- Keeps the front bearing of a small servo motor in its seat when the rotor is pushed backward, for example as a hub is slid onto the shaft.
- Datum: the bearing's rear face, flush with the casting around it.
- Bearing: outer ring 35 in diameter; inner ring 22.8 over its shoulder, turning at 6,000 /min.
- Casting: a recess of 50 diameter behind that face.
- Four M3 x 20 screws come through the casting from the front, on radius 20.7, at 45 degrees and every quarter turn. They end 3.5 mm behind the datum, and nobody can reach behind to hold a nut.
- The part is threaded over the finished rotor from the rear; the rotor is 28.5 in diameter.
- Rotor mass about 0.4 kg. Dry, up to about 95 C.
- 5,000 a year.

A flat ring does the whole job, so it is blanked and pierced from DC01 strip in one stroke, then tapped, tumbled and zinc plated.

The bore is 30 mm. It has to pass the 28.5 mm rotor, yet still cover the bearing's outer ring, and it overlaps that ring by 2.5 mm all round. It also stands well clear of the turning inner ring.

The outside is 49 mm, which leaves 0.5 mm to the recess. The screws cannot have nuts, so the ring carries their threads. At 3 mm thick it gives each M3 screw six turns, and the screws end 0.5 mm beyond it. Both faces are alike, so it cannot go in the wrong way round.

The model, in CadQuery:

```python
"""Bearing keeper."""

import cadquery as cq

KEEPER_D = 49
KEEPER_BORE = 30
KEEPER_T = 3

result = (
    cq.Workplane("XY")
    .circle(KEEPER_D / 2)
    .circle(KEEPER_BORE / 2)
    .extrude(KEEPER_T)
    .faces(">Z")
    .workplane(origin=(0, 0, KEEPER_T))
    .polarArray(20.7, 45, 360, 4)
    .hole(2 * 1.5)
)
```
